At the top of a forklift's moving mast stage, two chain sheaves and a hose sheave hang under a 50 mm thick steel head, and one end of their pins needs a carrier. From the head's underside and the mast's middle line, the 30 mm chain pins lie 62 mm down and 132 mm to either side, and the hose sheave's pin, with a 25 mm press-fit spigot, lies 68 mm down in the middle. Each chain pin takes 20.7 kN downward, half of it at this end, must not turn, and has a 9 mm cross hole 10 mm from its end for that purpose. A fixed cross member passes 14 mm behind. The wire of the encoder that measures this stage's lift comes straight up from below and is fastened to the carrier's lower edge, 14 mm from the middle line on the near side and about 4 mm in from the rear face. The mast works indoors and 200 are built a year.

All three pins hang from one plate, so that their positions come from one drilling set-up. It is 20 mm S355, laser-cut, and welded to the head along its top edge.

The outline is a trapezium, 408 mm wide at the weld and 340 mm at the bottom, 105 mm high. It spreads toward the weld, where the chain forces leave it. Under each chain pin 28 mm of steel remain.

Each hole carries 10.4 kN. The pin presses down where its 9 mm cross hole meets the locking screw's hole, which takes 64 mm² away. Bearing pressure is 10,400 / (30 × 20 − 64) = 19 MPa, so the thickness is not set by strength. It leaves room for an 8 mm tapped hole up through the middle of the lower edge. A screw there passes through the pin's cross hole and locks it.

The chain pins' holes are drilled and reamed only after welding, in line with the cheeks that hold the other ends; otherwise the pins would not go in. The hose pin is pressed into its 25 mm hole and needs no second support.

A plain lower edge would give the encoder's wire no hold. An M4 hole, tapped 8 mm deep up into that edge, takes the wire's end, 14 mm from the middle line on the near side (x = −14 in the program). It lies 6 mm from the rear face, so that 4 mm of steel remain behind the thread; straight over the wire it would be 2 mm. The wire is 170 mm long with the mast down, and those 2 mm change its length by only 0.01 mm.

CAD program (CadQuery, mm):

```python
"""Sheave plate. A screw from its lower edge passes through each chain sheave's pin.

x runs from the mast's middle line toward the far side, y up from the floor with the mast down: the head's underside is y = RAM_TOP. The rear face is z = 0.
"""

import cadquery as cq

PILOT = 25
RAM_TOP = 2930
JOURNAL = 30
SHEAVE_PLATE_T = 20
SHEAVE_Y = 132
SHEAVE_Z = 2868
HOSE_SHEAVE_Z = 2862
WIRE_END = (-14, 6)  # x, and distance from the rear face, of the hole that holds the encoder's wire
BOTH = (-1, 1)


def mirrored(half):
    """An outline that is symmetric about its second axis, from its right half."""
    return [*half, *[(-u, v) for u, v in reversed(half)]]


SHEAVE_PLATE_Z = SHEAVE_Z - 43

plate = (
    cq.Workplane("XY")
    .polyline(mirrored([(SHEAVE_Y + 38, SHEAVE_PLATE_Z), (SHEAVE_Y + 72, RAM_TOP)]))
    .close()
    .pushPoints([(s * SHEAVE_Y, SHEAVE_Z) for s in BOTH])
    .circle(JOURNAL / 2)
    .pushPoints([(0, HOSE_SHEAVE_Z)])
    .circle(PILOT / 2)
    .extrude(SHEAVE_PLATE_T)
)

lower_edge = cq.Workplane("XZ", origin=(0, SHEAVE_PLATE_Z, 0))
plate = (
    plate.copyWorkplane(lower_edge)
    .pushPoints([(s * SHEAVE_Y, SHEAVE_PLATE_T / 2) for s in BOTH])
    .hole(8, SHEAVE_Z - SHEAVE_PLATE_Z)
)
for d, depth in ((4, 8), (3.3, 11)):  # M4 thread and the drill's run-on
    plate = plate.copyWorkplane(lower_edge).pushPoints([WIRE_END]).hole(d, depth)

result = plate
```
